- Link between shoulder and elbow of a palletizing robot; axes parallel, 730 mm apart.
- Datum: end face of the shoulder reducer's output; the elbow's lies in the same plane.
- Shoulder output: 204 mm diameter, 18 M10 on 182 mm and 6 M12 on 140, in three groups. Elbow output: 176 mm, 18 M8 on 156 and 6 M10 on 122. Both enter the arm by 5 mm.
- One group of each output points away from the other joint. The screws stand 13° apart on 182 mm and 21° on 140, 12.5° on 156 and 24° on 122.
- Each output has a 10 mm pin hole on the line between the axes, 80 mm from the shoulder's axis and 70 from the elbow's.
- A 5 mm steel plate lies under the screw heads of each group. It reaches 103 mm from the shoulder's axis, 89 from the elbow's.
- Both outputs are hollow and hold grease. The arm closes them, with an M10 x 1 plug on each axis.
- Peak torque: 3,350 N m at the shoulder, 1,960 at the elbow. The load hangs to one side and twists the arm.
- Two 40 mm stop buffers at 176 mm radius, centred 24 mm behind the datum. They are met 90° behind and 150° before upright and push with 60 kN. Travel: 65° back, 140° forward.
- A 42.5 mm cable conduit runs from shoulder to elbow, protected.
- An 8 mm air hose runs beside it. Two saddles hold both, 142 and 604 mm from the shoulder's axis, each on two M6 screws 68 mm apart.
- Gauge pins set the zeros: a 6 mm pin enters the arm 168 mm from the shoulder's axis, from the reducer's side, and a 4 mm pin enters the end of its head at the elbow.
- 300 a year.

Twist from the one-sided load calls for a closed section, and the conduit needs a way through it. A cored A356 sand casting gives both: a box with walls of 10 to 12 mm, and a 90 x 51 mm window from the hollow into the recess at each end. Aluminium keeps weight off the shoulder drive.

The heads are 270 and 236 mm wide, to surround the two screw patterns, and the waist draws in to about 211. Each hub has a 5 mm deep pilot bore, a pin hole to clock it and a 27 mm floor. The screws go in from the open recess, through steel plates that keep their heads from crushing the aluminium, so either joint comes apart from one side.

The stop lug follows from the travel with 1° to spare: its faces lie 90 - 66 = 24° behind the centre line and 150 - 141 = 9° before it. A rib crosses the hollow beneath it to carry the 60 kN. Both hubs are cut in one set-up, which keeps the axes parallel.

CAD program (CadQuery, mm):

```python
"""Upper arm. The origin is on the shoulder's axis (J2); z points to the elbow's axis (J3), and x forward.
The brief's datum is the plane y = -165, and behind it is toward +y."""

import math
import cadquery as cq

ARM_L = 730  # J2 to J3
STOCK = 3  # machining stock on castings
DRAFT = 1.5
LEAD = 0.8  # lead-in chamfer of pilots and seats
CLEAR = {6: 6.6, 8: 9, 10: 11, 12: 13.5}
SPOT = {6: 11}


def polar(r, angle, centre=(0, 0)):
    return centre[0] + r * math.cos(math.radians(angle)), centre[1] + r * math.sin(math.radians(angle))


def groups(d, count, step, start):
    """Three groups of places on a bolt circle, one over each post of a reducer's carrier."""
    return [polar(d / 2, start + 120 * g + step * (k - (count - 1) / 2)) for g in range(3) for k in range(count)]


def near(y, x=0, z=0):
    """A face that looks toward -y; its first axis points up."""
    return cq.Workplane(cq.Plane((x, y, z), (0, 0, 1), (0, -1, 0)))


def far(y, x=0, z=0):
    return cq.Workplane(cq.Plane((x, y, z), (0, 0, 1), (0, 1, 0)))


CENTRE = [(0, 0)]
J2_OUT, J3_OUT = 204, 176  # the reducers' pilots
# Bolts: size and places
J2_OUTER, J2_INNER = (10, groups(182, 6, 13, 60)), (12, groups(140, 2, 21, 60))
J3_OUTER, J3_INNER = (8, groups(156, 6, 12.5, 0)), (10, groups(122, 2, 24, 0))
# Dowels: diameter, the length that is pressed in, and places
J2_DOWEL = (10, 12, [(80, 0)])
J3_DOWEL = (10, 12, [(-70, 0)])
BUFFER_D = 40
STOP_R = 176
ARM_STOPS, ARM_STOP_Y, ARM_STOP_RIB = (24, -9), -126, 36  # the faces of the upper arm's lug, from its centre line toward the rear; a rib crosses the hollow under it
ZERO_R = 168
ZERO_D = 6
PLUG_M = 10
ARM_FOOT_R, ARM_HEAD_R, ARM_WAIST_R = 135, 118, 3200
ARM_OUT_Y, ARM_PART_Y, ARM_IN_Y, ARM_HUB_Y, ARM_FLOOR_Y, ARM_RIM_Y = -262, -192, -164, -160, -195, -210
ARM_EDGE, ARM_WALL, ARM_WINDOW = 26, 10, 90
RECESS_R = (114, 100)
RIM_FALL = ((-42, -108), (22, 84))  # where the rim sinks, from each axis
SADDLE_Z = (142, 604)
SADDLE_SPAN = 68
HUB_PILOT, ARM_SPOT_Y, FLOOR_RIM = 5, -192, 9
ARM_LUG, ARM_LUG_Y = (28, 12), (-204, -178)  # on the arm's head, for the zero of J3
MARK_D, MARK_DEPTH = 4, 6


def holes(on, places, d, depth, above=0):
    """Flat-bottomed holes into a face; above clears what stands over it."""
    return on.workplane(offset=above).pushPoints(places).circle(d / 2).extrude(-(depth + above))


def turned(profile, z):
    """Revolves a profile of (radius, y) about a joint's axis at height z."""
    half = cq.Workplane(cq.Plane((0, 0, z), (0, 0, 1), (-1, 0, 0)))
    return half.polyline(profile).close().revolve(360, (0, 0), (0, 1))


def seat(y, z, d, depth, lead=LEAD):
    """A pilot bore with its lead-in."""
    return turned([(0, y), (d / 2 + lead, y), (d / 2, y - lead), (d / 2, y - depth), (0, y - depth)], z)


def slab(outline, height, edge, draft=DRAFT):
    """A drafted body that rises from the parting, with its far edge rounded."""
    body = outline.extrude(height, taper=draft)
    return body.faces(cq.selectors.DirectionMinMaxSelector(outline.plane.zDir)).edges().fillet(edge)


def side(y, way=-1):
    """A face for side outlines in (x, z) that rise toward -y; toward +y they come out mirrored, which changes nothing on symmetrical ones."""
    return cq.Workplane(cq.Plane((0, y, 0), (-way, 0, 0), (0, way, 0)))


def sector(inner, outer, start, end, radius):
    """Part of a ring, between two angles, with rounded corners."""
    middle = (start + end) / 2
    return (
        cq.Sketch()
        .segment(polar(inner, start), polar(outer, start))
        .arc(polar(outer, start), polar(outer, middle), polar(outer, end))
        .segment(polar(outer, end), polar(inner, end))
        .arc(polar(inner, end), polar(inner, middle), polar(inner, start))
        .assemble()
        .vertices()
        .fillet(radius)
    )


def arm_outline(on, inset=0):
    """Two heads joined by hollow arcs."""
    to_foot, to_head = ARM_WAIST_R + ARM_FOOT_R, ARM_WAIST_R + ARM_HEAD_R
    z = (to_foot**2 - to_head**2 + ARM_L**2) / (2 * ARM_L)
    x = math.sqrt(to_foot**2 - z**2)
    low, high = math.degrees(math.atan2(z, x)), math.degrees(math.atan2(z - ARM_L, x))
    foot_r, head_r = ARM_FOOT_R - inset, ARM_HEAD_R - inset
    waist = x - ARM_WAIST_R - inset
    return (
        on.moveTo(*polar(foot_r, 180 - low))
        .threePointArc((0, -foot_r), polar(foot_r, low))
        .threePointArc((waist, z), polar(head_r, high, (0, ARM_L)))
        .threePointArc((0, ARM_L + head_r), polar(head_r, 180 - high, (0, ARM_L)))
        .threePointArc((-waist, z), polar(foot_r, 180 - low))
        .close()
    )


ARM_HUBS = [(0, J2_OUT, RECESS_R[0], (J2_OUTER, J2_INNER)), (ARM_L, J3_OUT, RECESS_R[1], (J3_OUTER, J3_INNER))]
ARM_DOWELS = (J2_DOWEL, J3_DOWEL)
SADDLE_HOLES = [(z, way * SADDLE_SPAN / 2) for z in SADDLE_Z for way in (1, -1)]


def arm_shape():
    arm = slab(arm_outline(side(ARM_PART_Y)), ARM_PART_Y - ARM_OUT_Y, ARM_EDGE, 2)
    arm = arm.union(slab(arm_outline(side(ARM_PART_Y, 1)), ARM_IN_Y - ARM_PART_Y, 12, 2))

    # the rims sink toward the ends, where the conduit crosses them
    for (z, *_), (start, end) in zip(ARM_HUBS, RIM_FALL):
        way = math.copysign(1, end)
        fall = (
            cq.Workplane("YZ")
            .moveTo(ARM_OUT_Y - 1, z + start - 8 * way)
            .spline([(ARM_RIM_Y, z + end)], tangents=[(0, way), (0, way)], includeCurrent=True)
            .lineTo(ARM_RIM_Y, z + 150 * way)
            .lineTo(ARM_OUT_Y - 10, z + 150 * way)
            .lineTo(ARM_OUT_Y - 10, z + start - 8 * way)
            .close()
            .extrude(150, both=True)
        )
        arm = arm.cut(fall)

    for z, out, r, _ in ARM_HUBS:
        recess = turned([(0, ARM_OUT_Y - 1), (r, ARM_OUT_Y - 1), (r - 4, ARM_FLOOR_Y), (0, ARM_FLOOR_Y)], z)
        arm = arm.cut(recess.faces(">Y").edges().fillet(5))
        hub = turned([(0, ARM_IN_Y - 1), (out / 2 + 15, ARM_IN_Y - 1), (out / 2 + 12, ARM_HUB_Y + STOCK), (0, ARM_HUB_Y + STOCK)], z)
        foot = cq.selectors.BoxSelector((-1, ARM_IN_Y - 0.5, z - 1), (1, ARM_IN_Y + 0.5, z + 1))
        arm = arm.union(hub).edges(foot).fillet(3)

    stop = sector(STOP_R - BUFFER_D / 2 - 1, STOP_R + BUFFER_D / 2 + 1, -ARM_STOPS[0], -ARM_STOPS[1], 8)
    arm = arm.union(slab(far(ARM_IN_Y - 1).placeSketch(stop), ARM_STOP_Y - ARM_IN_Y + 1, 3))
    foot = cq.selectors.BoxSelector((-90, ARM_IN_Y - 0.5, 135), (45, ARM_IN_Y + 0.5, 205))
    arm = arm.edges(foot).fillet(10)

    lug = cq.Sketch().push([(0, ARM_L + ARM_HEAD_R)]).rect(ARM_LUG[0], 2 * ARM_LUG[1]).reset().vertices().fillet(5)
    arm = arm.union(slab(side(ARM_PART_Y).placeSketch(lug), ARM_PART_Y - ARM_LUG_Y[0], 2))
    return arm.union(slab(side(ARM_PART_Y, 1).placeSketch(lug), ARM_LUG_Y[1] - ARM_PART_Y, 2))


def arm_room():
    """The hollow between the recesses, with a window into each."""
    floor, roof = ARM_IN_Y - ARM_WALL, ARM_OUT_Y + ARM_WALL
    room = arm_outline(side(floor), ARM_WALL + 2).extrude(floor - roof)
    room = room.faces("<Y").edges().fillet(ARM_EDGE - ARM_WALL)
    room = room.faces(">Y").edges().fillet(5)
    for z, _, r, _ in ARM_HUBS:
        room = room.cut(holes(near(roof, z=z), CENTRE, 2 * (r + ARM_WALL), floor - roof))
    room = room.intersect(cq.Workplane("XY", origin=(0, ARM_PART_Y, ARM_L / 2)).box(300, 200, ARM_L - 120))

    # the rib under the stop lug
    rib_w = ARM_STOP_RIB / 2 + 10
    rib_h = floor + 1 - ARM_FLOOR_Y
    rib_top = rib_w - rib_h / math.tan(math.radians(65))
    rib = (
        cq.Workplane("YZ", origin=(0, floor + 1, STOP_R))
        .polyline([(0, -rib_w), (0, rib_w), (-rib_h, rib_top), (-rib_h, -rib_top)])
        .close()
        .extrude(150, both=True)
    )
    window = (
        cq.Workplane("XY", origin=(0, (roof + ARM_FLOOR_Y - 6) / 2, RECESS_R[0] - 30))
        .box(ARM_WINDOW, ARM_FLOOR_Y - roof - 6, ARM_L - sum(RECESS_R) + 60, centered=(True, True, False))
        .edges("|Z")
        .fillet(5)
    )
    return room.cut(rib).union(window)


arm = arm_shape().cut(arm_room())
for (z, out, r, circles), (dowel_d, held, places) in zip(ARM_HUBS, ARM_DOWELS):
    arm = arm.cut(far(ARM_HUB_Y, z=z).circle(out / 2 + 20).extrude(12))
    arm = arm.cut(seat(ARM_HUB_Y, z, out, HUB_PILOT))
    # reamed, and one deeper than the dowel goes
    arm = arm.cut(holes(far(ARM_HUB_Y - HUB_PILOT, z=z), places, dowel_d, held + 1))
    arm = arm.cut(near(ARM_SPOT_Y, z=z).circle(r - FLOOR_RIM).extrude(6))
    for m, bolt_places in circles:
        arm = arm.cut(holes(near(ARM_SPOT_Y, z=z), bolt_places, CLEAR[m], 30))
    arm = arm.cut(holes(near(ARM_SPOT_Y, z=z), CENTRE, PLUG_M, 30))
arm = arm.cut(holes(far(ARM_STOP_Y, z=ZERO_R), CENTRE, ZERO_D, 12))
arm = arm.cut(holes(near(ARM_OUT_Y + 1), SADDLE_HOLES, SPOT[6] + 2, 0, above=2))
arm = arm.cut(holes(near(ARM_OUT_Y), SADDLE_HOLES, CLEAR[6], ARM_WALL + 3))
zero_mark = cq.Workplane("XY", origin=(0, ARM_PART_Y + 5, ARM_L + ARM_HEAD_R + ARM_LUG[1]))
arm = arm.cut(holes(zero_mark, CENTRE, MARK_D, MARK_DEPTH, above=2))

result = arm
```
